- First driver of a micro servo's gear train, fixed on the motor's shaft.
- Datum: the motor's front face, on the shaft's axis; heights in mm from there.
- Shaft: diameter 1, ends at 2.8, with a fine straight knurl 0.02 high from 1.1 to 2.5.
- The motor's boss ends at 0.7, and another gear passes over at 3.8.
- Drives a nylon wheel: 47 teeth, module 0.2, 20° pressure angle, tip radius 4.77, from 1.2 to 2.0, axis 5.6 away. Ratio 9:47.
- Torque up to 1 mN m stalled; 30,000 rpm free on 4.8 V, more on 6 V.
- Greased, 0 to 50 °C, room humidity.
- 500,000 a year, pressed on by hand tools.

Nine teeth at module 0.2 make a pinion 2.42 mm across on a 1 mm shaft, so only about 0.25 mm of wall is left under the tooth roots. The tooth load is small, 1 / 0.9 = 1.1 N. The press fit is the harder case: a 0.97 mm bore stretches by 3% on the plain shaft, and by up to 7% over the knurl, which is 1.04 across. Nylon is tough enough for that, and the knurl keys into it.

I close the upper end with 0.6 mm of material. It ties the thin rim together and stops on the shaft's end, which sets the height without a gauge. It also takes the moulding gate on the axis, so the plastic flows evenly down the rim and leaves no knit line there. A shallow well keeps the gate's mark below the face.

The teeth are shifted outward by 0.75 module, since nine standard teeth would be undercut. They run from 0.9 to 3.4 mm, well past both faces of the wheel. A small cone leads the bore onto the shaft.

The model, in CadQuery:

```python
"""Motor pinion. Closed at the top: that end ties the thin rim together, takes the gate on the axis, and stops on the shaft's end.

The origin is on the axis at the open end, 0.9 above the motor's front face; Z points away from the motor.
PINION_Z and DECK_UNDER are the heights of that end and of the motor's front face from the servo's base."""

import math
import cadquery as cq

STAGES = [
    (0.2, 9, 47, 0.75, 1.21, 4.82, 0.8),
    (0.25, 9, 39, 0.8, 1.52, 5, 1.2),
    (0.4, 7, 23, 0.6, 1.97, 4.8, 2.1),
    (0.4, 7, 23, 0.3, 1.91, 4.85, 4.2),
]
MODULE, PINION, WHEEL, SHIFT, PINION_TIP, WHEEL_TIP, FACE = zip(*STAGES)
CENTRES = [m * (p + w) / 2 for m, p, w in zip(MODULE, PINION, WHEEL)]
PRESSURE_ANGLE = 20
PINION_ROOT = (0.2, 0.2, 1.1)  # tip clearance and height of the rounding, in modules, and its fullness
PINION_GRIP = 0.03
PINION_Z, PINION_CAP = 15.5, 0.6  # the motor pinion's open end, and the thickness of its closed one
GATE_WELL = (1.2, 0.15)  # keeps a pin gate's mark below the face: diameter, depth
LEAD_IN = 0.3
DECK_UNDER = 14.6
MOTOR_SHAFT_D, MOTOR_SHAFT_L = 1, 2.8


def polar(radius, degrees):
    return radius * math.cos(math.radians(degrees)), radius * math.sin(math.radians(degrees))


def involute_teeth(stage, count, shift, thinning, tip_r, mate_tip_r, root, first):
    """Outline of a spur gear, its first tooth at the angle given. The gaps narrow to round roots, so the teeth stand on broad feet."""
    module, pressure = MODULE[stage], math.radians(PRESSURE_ANGLE)
    clearance, root_height, fullness = root
    base_r = module * count / 2 * math.cos(pressure)
    root_r = CENTRES[stage] - mate_tip_r - clearance * module
    foot_r = max(base_r, root_r + root_height * module)
    half_base = (math.pi / 2 + 2 * shift * math.tan(pressure) - thinning / module) / count + math.tan(pressure) - pressure
    flank = []
    for share in (0, 0.15, 0.4, 0.7, 1):
        radius = foot_r + share * (tip_r - foot_r)
        roll = math.acos(min(1, base_r / radius))
        flank.append((radius, math.degrees(half_base - math.tan(roll) + roll)))
    pitch, foot, tip = 360 / count, flank[0][1], flank[-1][1]
    gap = pitch / 2 - foot
    pull_r = (4 * root_r - polar(foot_r, gap)[0]) / (3 * polar(1, fullness * gap)[0])
    teeth = cq.Workplane("XY")
    for k in range(count):
        mid = first + k * pitch
        teeth = (
            teeth.spline([polar(r, mid - a) for r, a in flank])
            .threePointArc(polar(tip_r, mid), polar(tip_r, mid + tip))
            .spline([polar(r, mid + a) for r, a in reversed(flank)])
            .bezier([
                polar(foot_r, mid + foot),
                *[polar(pull_r, mid + pitch / 2 + side * fullness * gap) for side in (-1, 1)],
                polar(foot_r, mid + pitch - foot),
            ])
        )
    return teeth.close()


def pinion_teeth(stage, toward):
    """A stage's pinion, with a tooth toward its wheel."""
    return involute_teeth(stage, PINION[stage], SHIFT[stage], 0, PINION_TIP[stage], WHEEL_TIP[stage], PINION_ROOT, toward)


bore, depth = MOTOR_SHAFT_D - PINION_GRIP, DECK_UNDER + MOTOR_SHAFT_L - PINION_Z
top = depth + PINION_CAP
shaft_hole = (
    cq.Workplane("XZ")
    .polyline([(0, 0), ((bore + LEAD_IN / 2) / 2, 0), (bore / 2, LEAD_IN), (bore / 2, depth), (0, depth)])
    .close()
    .revolve(360, (0, 0), (0, 1))
)
gate_well = (
    cq.Workplane("XZ")
    .polyline([(0, top - GATE_WELL[1]), (GATE_WELL[0] / 2 - GATE_WELL[1], top - GATE_WELL[1]), (GATE_WELL[0] / 2, top), (0, top)])
    .close()
    .revolve(360, (0, 0), (0, 1))
)

result = pinion_teeth(0, 0).extrude(top).cut(shaft_hole).cut(gate_well)
```
